At the lower end of a vertical robot axis three things are missing: a stop that keeps the rail block on its rail, a guard for the belt's idler, and a seat for the head of the M3 screw that tensions the belt.

The stop, the seat and the guard's floor can hang on the lower edge of the 10 mm back plate. Take z forward from the plate's rear face and x from its middle. M3 threads are in that edge at (-17, 5) and (25, 5). The tension screw passes at (4, 3), through a 3.4 mm hole in the edge, and pulls 190 N upward. The block is 27 mm wide, centred at x = -24, and reaches forward to z = 22. The drive can press it down with 94 N. The idler, 28 mm across, fills x = -5 to 23 and z = 11 to 31, and ends 1 mm above the edge. A slide, 56 mm wide at its foot, passes in front at z = 36, and beside it a coil spring at x = 26.5 to 38.5, from z = 35 on. The spring's lower end rises with the tool, to 24 mm above the edge. The head's cover comes down on both sides to the level of the edge, with its inner faces at x = ±39.5. Make 600 a year.

One flat plate across the lower edge can be the stop and the seat, and guard the idler from below. It is 64 mm wide and reaches forward to z = 33, past the idler's 31, 3 mm short of the slide and 2 mm short of the spring. Alone it doesn't keep fingers from the idler: its right edge at x = 32 leaves a slot of 7.5 mm to the cover, about 15 mm from the idler, and ISO 13857 asks for 20 mm behind such a slot. With the tool raised the spring is out of the way too. Then 11.5 mm stand open between slide and cover in front of the plate, little more than 10 mm from the idler, where the standard asks for at least 80 mm. A plate out to x = 37 would narrow the slot at the side to 2.5 mm, but no plate can shut the opening in front, because the spring must pass there. So I ask the back plate's designer for a hood of 1 mm sheet round the idler, screwed to the back plate's front. Until it is on, the head must not be used. It runs from x = -9 to 26, forward to z = 34 and up to 35 mm above the edge, with the plate as its floor and two 5 mm slots in its top for the belt. That leaves 1.5 mm to the block and 2 mm to the slide. The slots are open at the back, so the hood goes on from the front, once the belt is tight and before the slide is fitted. A flange on its right, from x = 26 to 38, takes two M3 screws at x = 32, 15 and 28 mm above the edge, and the back plate needs threads for them.

I take 3 mm S235 steel. The block presses the plate away from the back plate's edge, so the fixing screws at z = 5 hold it, and the load lies at most 17 mm in front of them: 94 × 17 = 1,600 N mm. The plate lies under 21.5 mm of the block's width, and the left screw's hole takes 3.4 mm of that. The other 18.1 mm bear 59 MPa. That is far below the steel's 235 MPa. The tension screw's head pulls the plate straight against the back plate's edge, so its 190 N hardly bend it.

A flat laser-cut blank needs no bend. It has three 3.4 mm holes, two for the fixing screws and one for the tension screw, whose head bears on the underside. The edges are tumbled, and zinc keeps off rust.

The part in build123d (millimetres):

```python
"""Z stop. It keeps the blocks on their rail, and fingers from the idler once a hood stands round that."""

from build123d import *

CLEAR = {3: 3.4, 4: 4.5, 5: 5.5, 6: 6.6, 8: 9.0}  # ISO 273 medium
CARRIAGE_W = 36
TENSION_T = 6
JACK_AT = (5, TENSION_T / 2)
Z_BELT_X = 9
Z_STOP_T = 3
Z_STOP_SCREWS = [(-17, 5), (25, 5)]
CUT = Mode.SUBTRACT
HIGH = (Align.CENTER, Align.CENTER, Align.MAX)
WAYS = {"+x": (1, 0, 0), "-x": (-1, 0, 0), "+y": (0, 1, 0), "-y": (0, -1, 0), "+z": (0, 0, 1), "-z": (0, 0, -1)}
ORIGIN = [(0, 0)]


def on(side, level, points=ORIGIN):
    """Places on the face that looks toward side; a point gives the other two coordinates."""
    k = "xyz".index(side[1])
    return [Plane((*p[:k], level, *p[k:]), z_dir=WAYS[side]).location for p in points]


def drill(places, d, depth):
    with Locations(*places):
        Cylinder(d / 2, depth, align=HIGH, mode=CUT)


def outline(corners, plane=Plane.XY):
    """A closed sketch; a third number rounds its corner."""
    turn = sum(a[0] * b[1] - a[1] * b[0] for a, b in zip(corners, [*corners[1:], corners[0]]))
    with BuildSketch() as shape:
        Polygon(*[c[:2] for c in corners[::1 if turn > 0 else -1]], align=None)
        for c in corners:
            if len(c) > 2 and c[2]:
                fillet(shape.vertices().sort_by_distance((*c[:2], 0))[0], c[2])
    return plane * shape.sketch


def panel(x, y, r=0, plane=Plane.XY):
    (x0, x1), (y0, y1) = [s if isinstance(s, tuple) else (-s, s) for s in (x, y)]
    return outline([(x0, y0, r), (x1, y0, r), (x1, y1, r), (x0, y1, r)], plane)


Z_JACK = [(Z_BELT_X - JACK_AT[0], JACK_AT[1])]

with BuildPart() as part:
    extrude(panel(32, (-2, CARRIAGE_W - 3), 2, Plane.XZ), Z_STOP_T)
    drill(on("+y", 0, Z_STOP_SCREWS + Z_JACK), CLEAR[3], Z_STOP_T)

result = part.part
```
